- Job: the back of a powered rehabilitation glove's thumb, over its last joint. It ties a row of rigid holders to the thumb.
- Datum: the middle holder. The others stand 15.55 mm before and behind it.
- Each holder is tied through the panel at three points on a line across: a 2.8 mm post in the middle, and at 6.8 mm on each side a hook with its stay, 2.3 x 2.6 mm together.
- At the rear holder's line the panel runs on, without a seam, into the rest of the thumb's back.
- Below it a thumb pocket is sewn on, 28 mm wide inside and ending round, 9 mm past the front holder. Its turned-out flange is 6 mm wide.
- The thumb's joint lies 10 mm below. Each spacing bends 17° closed and leans back 4° open.
- Worn on skin, indoors. 20,000 a year.

The 15.55 mm spacing is that of the open thumb. From 4° back to 17° closed is 21°, and a joint 10 mm below then makes each spacing grow by 10 x 0.37 = 3.7 mm, so the panel must stretch between the holders. I use 2 mm neoprene with an elastane face, die-cut flat.

The outline follows the pocket. 28 mm plus two 6 mm flanges makes it 40 mm wide, and 9 + 6 mm puts its end 15 mm past the front holder. The far corners have a radius of 19.5 mm, almost a half circle, so panel and flange meet edge on edge for the zigzag.

The holes are 2.5 mm, smaller than the post and than the hook with its stay. The fabric gives as they pass and closes round them. All three holes of a holder lie on one line across, which leaves the length between lines free to stretch. The rear row shows as half holes, because the blank runs on there. The slight curve is the 4° lean of the open thumb, which the fabric takes up by itself.

The part in CadQuery (millimetres):

```python
"""Thumb tip panel."""

import math
import cadquery as cq

PITCH = 14.5  # holder to holder, along the axis of the air bellows that they carry
AXIS_HEIGHT = 14  # bellows axis above the fabric
LEAN = 4  # degrees that each spacing leans back when the hand is drawn open
PUNCH_D = 2.5
HOOK_Y = 6.8
CLOTH = 2
THUMB_WIDTHS = (42, 40)  # of a strip at the web and at the tip
FABRIC_TIP = 15  # beyond the front holder's line of holes
STRIP_R = PITCH / 2 / math.sin(math.radians(LEAN / 2)) + AXIS_HEIGHT
LINK = (STRIP_R + CLOTH / 2) * math.radians(LEAN)  # holder to holder along the fabric


def punches(k):
    """The three holes for the holder k places forward of the middle one, which is at the origin."""
    return (
        cq.Workplane("XY")
        .pushPoints([(0, y) for y in (HOOK_Y, 0, -HOOK_Y)])
        .circle(PUNCH_D / 2)
        .extrude(1.5 * CLOTH, both=True)
        .rotate((0, 0, STRIP_R), (0, 1, STRIP_R), -LEAN * k)
    )


half = THUMB_WIDTHS[1] / 2
neutral = STRIP_R + CLOTH / 2
back = neutral * math.sin(-LINK / neutral)
front = neutral * math.sin((LINK + FABRIC_TIP) / neutral)

strip = (
    cq.Workplane("XZ", origin=(0, 0, STRIP_R))
    .circle(STRIP_R + CLOTH)
    .circle(STRIP_R)
    .extrude(40, both=True)
)
panel = (
    cq.Workplane("XY")
    .polyline([(back, half), (front, half), (front, -half), (back, -half)])
    .close()
    .extrude(10, both=True)
    .edges("|Z")
    .edges(">X")
    .fillet(half - 0.5)
    .intersect(strip)
)
for k in (-1, 0, 1):
    panel = panel.cut(punches(k))

result = panel
```
